Each side of a drone's centre section needs a support from which a battery pack hangs.

- Datum: x from the centreline, y aft, z up from the chord plane; mm.
- Carried by two upright ribs: one with its outboard face at x 131, 3 thick; one with its inboard face at x 316, 4 thick. Both may be slotted.
- Pack: 118 x 156 x 50, 1.99 kg, centred at x 196, y 162. It hangs under a 2 mm pad, whose top is at z 41.
- Two straps, 20 wide and 1.2 thick, at y 147 and 223, go round pack and support.
- A battery socket, 32 wide in y, is held from above at z 41: x 154 to 178, centred at y 311.
- The skin's lining above is lowest at x 316, y 125: about z 45.6.
- Load: 80 N downward at 4 g.
- Up to 45 °C, damp. 200 a year, for left and right.

The pack hangs by straps, so the support is a plate in bending between two ribs. I cut it by laser from 3 mm birch plywood and varnish it. Its top is then at z 44, which clears the lowest point of the lining by about 1.6 mm.

The main field is 184.8 x 120 mm. A tab 44 mm wide and 3 mm long at each end enters the ribs, and sets the height before the glue cures. Four slots of 3 x 22 mm pass the straps close to the pack's sides.

The pack's weight lies forward of the straps' middle, so the front strap takes four fifths. Across the outboard slots the front half of the plate sees about 23 MPa, against about 70 for the plywood along its face grain. Across that grain it bears only about 10, so the plate must be cut with its face grain running from rib to rib.

A tongue 47 mm wide runs aft to y 327 and carries the socket, with no extra bracket. A 70 x 30 mm window saves weight over the pad. Turned over, the same flat piece serves the other side.

CAD program (build123d, mm):

```python
"""Battery deck. x and y are the brief's; z = 0 is the middle of the plate, 42.5 above the chord plane."""

from build123d import *

SIDES = (1, -1)  # left, right
JOINT_X = 320
PLY = 3
ROOT_PLY = 4
PLAY = 0.2  # tabs in slots
BAY_RIB_X = 129.5
BATTERY_DECK_Y = (125, 245)
BATTERY_TAB = 44
BATTERY_PLUG_X = 178
BATTERY_PLUG_Y = 311
BATTERY_PLUG_W = 32
BATTERY_SIZE = (118, 156, 50)
BATTERY_AT = (196, 162)
STRAP_Y, STRAP_W, STRAP_T = (147, 223), 20, 1.2
BATTERY_DECK_MIDDLE = sum(BATTERY_DECK_Y) / 2
BAY_HALF, BAY_END = BAY_RIB_X - PLY / 2 - 0.1, JOINT_X - ROOT_PLY - 0.1

x0, x1 = BAY_HALF + PLY + PLAY, BAY_END
with BuildPart() as deck:
    with BuildSketch():
        with Locations(((x0 + x1) / 2, BATTERY_DECK_MIDDLE)):
            Rectangle(x1 - x0, BATTERY_DECK_Y[1] - BATTERY_DECK_Y[0])
            Rectangle(x1 - x0 + 2 * PLY, BATTERY_TAB)
        with Locations((x0, BATTERY_DECK_Y[1])):
            Rectangle(BATTERY_PLUG_X - x0, BATTERY_PLUG_Y + BATTERY_PLUG_W / 2 - BATTERY_DECK_Y[1], align=(Align.MIN, Align.MIN))  # it carries the battery socket
        with Locations(*((BATTERY_AT[0] + s * (BATTERY_SIZE[0] + STRAP_T) / 2, y) for s in SIDES for y in STRAP_Y)):
            Rectangle(PLY, STRAP_W + 2, mode=Mode.SUBTRACT)
        with Locations((BATTERY_AT[0], BATTERY_DECK_MIDDLE)):
            RectangleRounded(70, 30, 10, mode=Mode.SUBTRACT)
    extrude(amount=PLY / 2, both=True)

result = deck.part
```
